Each drive wheel of a curtain opener has two of these hard cores, one on either side of a central gear. The core sits on a 5 mm steel axle with a flat 1.5 mm from its centre; measured from the axle's middle, the gear's face is at 2.5 mm and the housing at 7.5 mm. A soft tread, 21 mm outside and 4.5 mm wide, is moulded round it and must not creep round or peel. It carries 25 N radially and 0.17 N m, while a round rod wedges it outward with up to 7.3 N, in damp air or at 50 °C. With two a product, 100,000 are needed a year.

Torque and outward thrust must both reach the axle without a screw or clip. I mould the core in PA6.

The bore copies the axle's flat, which carries the torque. It is 0.09 mm tight on the diameter, and this press fit resists the wedging. The hold should fall to about 12 N at 50 °C, still above 7.3 N; a warm push-off test must confirm it. Damp air loosens the fit too: PA6 that swells by 1% widens the bore by 0.05 mm, over half of the 0.09 mm, so damp cores must also be shown to hold more than 7.3 N. A cone at the inner end leads the axle in.

The outside is 17.4 mm, which leaves 1.8 mm for the tread. Eight keys, 0.6 mm high and 1.4 mm wide, lock the tread against creep. They stop 1.7 mm short of the outer face, so the tread can't slide inward; outward, only its bond holds it.

At 4.5 mm wide, the core leaves 0.5 mm to the housing. A 3 mm deep recess thins it to a 1.5 mm web. The gate sits on a key, which the tread covers.

The part in CadQuery (millimetres):

```python
"""Rim."""

import math

import cadquery as cq

RIM_D = 17.4
TYRE_WIDTH = 4.5
AXLE_D = 5
AXLE_FLAT = 1.5
RIM_PRESS = 0.09  # keeps a rim on the axle against the rod's wedging, also when it is damp and warm


def turn(points):
    """A profile of (radius, z) revolved about z."""
    return cq.Workplane("XZ").polyline(points).close().revolve(360, (0, 0), (0, 1))


def web_recess(inner, outer, start, end):
    slope = (end - start) * math.tan(math.radians(2))
    return turn([(inner, start), (outer, start), (outer - slope, end), (inner + slope, end)])


def flatted(play=0.0):
    """The axle's section."""
    r = (AXLE_D + play) / 2
    flat = AXLE_FLAT + play / 2
    x = math.sqrt(r**2 - flat**2)
    return cq.Workplane("XY").moveTo(-x, flat).threePointArc((0, -r), (x, flat)).close()


def rim_blank():
    """The rim's outside, with eight keys for the tyre; z runs outward from the gear."""
    keys = cq.Workplane("XY").polarArray(RIM_D / 2, 0, 360, 8).rect(1.2, 1.4).extrude(2.8)
    return cq.Workplane("XY").circle(RIM_D / 2).extrude(TYRE_WIDTH).union(keys)


result = (
    rim_blank()
    .cut(web_recess(4.2, RIM_D / 2 - 1.4, 0, TYRE_WIDTH - 1.5))
    .cut(flatted(-RIM_PRESS).extrude(TYRE_WIDTH))
    .cut(turn([(0, 0), (AXLE_D / 2 + 0.3, 0), (AXLE_FLAT - 0.1, 0.8), (0, 0.8)]))
)
```
